Inside a robot's forearm a 1.3 kg servo motor drives the wrist through a toothed belt, and this part holds the motor and lets the belt be tensioned by 1.5 mm each way along the forearm. The motor has a 60 mm square flange, a 50 mm pilot 3 mm high and four holes for M5 on a 70 mm circle; it hangs through a window of 66 by 63 mm. Around that window is a flat seat, 104 mm along the forearm by 68 mm, its middle 3 mm behind the motor's axis, with M4 threads 44 mm behind and 39 mm ahead of the axis, 14 mm to either side. The belt pulls with about 40 N plus its tension. 800 a year.

Tensioning means that the motor must slide, so a flat plate lies on the seat and moves with it. Four slots, 4.5 mm wide with 3 mm of travel, give the 1.5 mm each way. The plate is 98 by 64 mm and so still has 1.5 mm to spare at each end of its travel.

The motor hangs below, its pilot in a 50.3 mm hole. Its screws come up through its own flange, so the M5 threads are in the plate: 5 mm of steel gives six turns. That is why it is 5 mm mild steel plate and not thinner sheet. A 40 N pull is nothing to a plate of this size.

The outline, hole and slots are cut by laser in one go. The four threads are drilled and tapped in a jig afterwards, and zinc keeps the sliding faces from rusting together.

The part in CadQuery (millimetres):

```python
"""J5 motor plate."""

import cadquery as cq

PLATE_T = 5
CLEAR = {3: 3.4, 4: 4.5, 5: 5.5, 6: 6.6, 8: 9, 10: 11, 16: 17.5}

MOTOR_PILOT = (50, 3)  # diameter, height
MOTOR_BOLTS = (70, 4, 5)  # circle, count, thread
J5_PLATE_SLOTS = [(x, z) for x in (-44, 39) for z in (-14, 14)]

circle, count, thread = MOTOR_BOLTS

piece = (
    cq.Workplane("XY")
    .center(-3, 0)
    .rect(98, 64)
    .extrude(PLATE_T)
    .edges("|Z")
    .fillet(6)
)

# motor pilot
piece = (
    piece.faces(">Z")
    .workplane(origin=(0, 0, PLATE_T))
    .hole(MOTOR_PILOT[0] + 0.3)
)

# slots
piece = (
    piece.faces(">Z")
    .workplane(origin=(0, 0, PLATE_T))
    .pushPoints(J5_PLATE_SLOTS)
    .slot2D(3 + CLEAR[4], CLEAR[4])
    .cutThruAll()
)

# motor screws
piece = (
    piece.faces(">Z")
    .workplane(origin=(0, 0, PLATE_T))
    .polarArray(circle / 2, 45, 360, count)
    .hole(thread)
)

result = piece
```
